Three of these hold the guide rollers on the reference side of a slide's carriage, which makes 2,400 a year. Heights count upward from the roller's lower face. The roller, 8 mm in the bore with an inner ring 12.8 mm outside, reaches to 11, and a spacer to 12.5. There the carriage begins, with an 8 mm pilot hole 4 mm deep and then an M6 thread up to the table's face at 28, which must stay clear. The carriage's skirts end 4 mm below the roller, and nothing may hang lower. In service a roller puts about 120 N across the stud and 70 N along it, and its position must not shift. The stud is fitted from below.

Position comes from a plain fit and clamping from the thread, so the stud has both. Its 7.98 mm journal is 15.5 mm long: it passes through roller and spacer and enters the pilot by 3 mm. The journal only sets the place, as it has 0.02 mm of play in the pilot. The side load goes into the carriage by friction between the clamped faces: at a coefficient of 0.1, the 5 kN worked out below hold 500 N against the roller's 120 N, so nothing shifts and the M6 takes no shear.

Tightened with 6 N m, the thread pulls about 6 / (0.2 × 0.006) = 5 kN. The thinnest place is the 4.7 mm relief between journal and thread, where that makes 5,000 / 17.3 = 290 MPa. I choose 42CrMo4 for it.

Turning from 12 mm hexagon bar leaves the head ready for a spanner. It is 3 mm thick, bears on the inner ring only and stays 1 mm above the skirts' lower edge. The tip ends at 26, 2 mm below the table. Zinc plating keeps off rust.

The part in build123d (millimetres):

```python
"""Fixed stud."""

import math
from build123d import *

LEAD_IN = 0.4
GUIDE_Z = 47.5
SLIP = 0.02
WING_Z = 54.5
ROLLER = (8, 24, 11)  # LFR50/8-8
ROLLER_Z = GUIDE_Z - ROLLER[2] / 2
STUD_HEAD, STUD_HEAD_T, STUD_L = 12, 3, 26
PILOT_L = 3
RELIEF_D, RELIEF_W, TIP_CHAMFER = 4.7, 2, 0.7


def outline(corners):
    """A face through corners (u, v) or (u, v, radius)."""
    if sum(a[0] * b[1] - b[0] * a[1] for a, b in zip(corners, corners[1:] + corners[:1])) < 0:
        corners = corners[::-1]
    with BuildSketch() as face:
        Polygon(*[c[:2] for c in corners], align=None)
        for radius in sorted({c[2] for c in corners if len(c) > 2}):
            spots = [c[:2] for c in corners if c[2:] == (radius,)]
            fillet([v for v in face.vertices() if any(math.dist((v.X, v.Y), s) < 1e-4 for s in spots)], radius)
    return face.sketch


JOURNAL_D = ROLLER[0] - SLIP
JOURNAL_L = WING_Z - ROLLER_Z + PILOT_L

with BuildPart() as stud:
    with BuildSketch():
        RegularPolygon(STUD_HEAD / 2, 6, major_radius=False)
    extrude(amount=-STUD_HEAD_T)
    with BuildSketch(Plane.XZ):
        add(outline([(0, 0), (JOURNAL_D / 2, 0), (JOURNAL_D / 2, JOURNAL_L - LEAD_IN), (JOURNAL_D / 2 - LEAD_IN, JOURNAL_L), (RELIEF_D / 2, JOURNAL_L),
                     (RELIEF_D / 2, JOURNAL_L + RELIEF_W), (3, JOURNAL_L + RELIEF_W), (3, STUD_L - TIP_CHAMFER), (3 - TIP_CHAMFER, STUD_L), (0, STUD_L)]))
    revolve(axis=Axis.Z)

result = stud.part
```
